The floor of a robot's upper body. Datum: its centre; x left, y rear, in mm.

- Below: four posts at x ±115, y −34 and 85, with M16 ends and 20 mm shoulders.
- Above: two 20 × 20 profiles at x ±70, y 10, tapped M5, carrying the head.
- Circuit board 170 × 90 about y 76, six M3 seats at x ±80 and −22, y 36 and 116, 7 mm above the floor's top face.
- Speaker 52 square at y −112, facing down, holes 42 apart.
- Plastic tray below: six pillars at radius 150, every 60° from x; its wall is at radius 174, but 169 in front.
- Load: the robot lifted by its head, 255 N a profile with a jerk.
- 1,500 a year.

Every neighbour meets this part on a flat face, so it stays a flat disc, laser cut from S235 with no fold. The radius of 168 mm clears the tray's front wall by 1 mm.

Lifting bends the plate between the posts: 255 N acts 45 mm inside each pair. If only the 119 mm strip between the posts carries it, 3 mm steel sees about 70 MPa with the holes taken off. That leaves room for rough handling.

Holes do the rest of the work. The posts get 17 mm, half a millimetre of play all round, so that four of them go in together. The profiles get 5.5 mm for M5 screws from below, and the tray 3.8 mm. Self-clinching standoffs in 4.2 mm holes lift the board 7 mm without loose nuts. The speaker looks through a 46 mm opening, and its M3 threads are tapped in the plate. Zinc plating follows.

The model, in FreeCAD:

```python
"""Upper deck. The origin lies on the ground under the robot, 233 mm below the centre of the disc's underside."""

import FreeCAD as App
import Part
from FreeCAD import Vector
import math

POSTS = [(x, y) for y in (-34, 85) for x in (-115, 115)]
TRAY_SCREW_R = 150
CLEAR = {3: 3.4, 4: 4.5, 5: 5.5, 8: 9}  # clearance holes; a tapped hole is drawn at its thread's size
STANDOFF_D = 4.2
POST_THREAD = 16
PLATE = 3
UPPER_DECK_Z = 233
UPPER_DECK_R = 168
UPRIGHTS = [(-70, 10), (70, 10)]
SPEAKER_Y, SPEAKER, SPEAKER_HOLES = -112, 52, 42
POWER_BOARD_AT = (0, 76)
POWER_BOARD_HOLES = (160, 80)
POWER_BOARD_MID = -22
SIDES = (1, -1)


def sin(degrees):
    return math.sin(math.radians(degrees))


def cos(degrees):
    return math.cos(math.radians(degrees))


def grid(width, height):
    return [(x * width / 2, y * height / 2) for x in (-1, 1) for y in (-1, 1)]


def ring(radius, count, start=0):
    return [(radius * cos(start + 360 * k / count), radius * sin(start + 360 * k / count)) for k in range(count)]


TRAY_SCREWS = ring(TRAY_SCREW_R, 6)


def drill(d, places):
    """Cylinders for round holes through the deck."""
    return [Part.makeCylinder(d / 2, PLATE + 2, Vector(x, y, UPPER_DECK_Z - 1)) for x, y in places]


POWER_BOARD_SEATS = grid(*POWER_BOARD_HOLES) + [(POWER_BOARD_MID, side * POWER_BOARD_HOLES[1] / 2) for side in SIDES]
POWER_BOARD_SCREWS = [(POWER_BOARD_AT[0] + u, POWER_BOARD_AT[1] + v) for u, v in POWER_BOARD_SEATS]
SPEAKER_SCREWS = [(x, y + SPEAKER_Y) for x, y in grid(SPEAKER_HOLES, SPEAKER_HOLES)]

deck = Part.makeCylinder(UPPER_DECK_R, PLATE, Vector(0, 0, UPPER_DECK_Z))
holes = drill(POST_THREAD + 1, POSTS)
holes += drill(SPEAKER - 6, [(0, SPEAKER_Y)])
holes += drill(CLEAR[5], UPRIGHTS)
holes += drill(CLEAR[3] + 0.4, TRAY_SCREWS)
holes += drill(STANDOFF_D, POWER_BOARD_SCREWS)
holes += drill(3, SPEAKER_SCREWS)

result = deck.cut(holes)
Part.show(result)
```
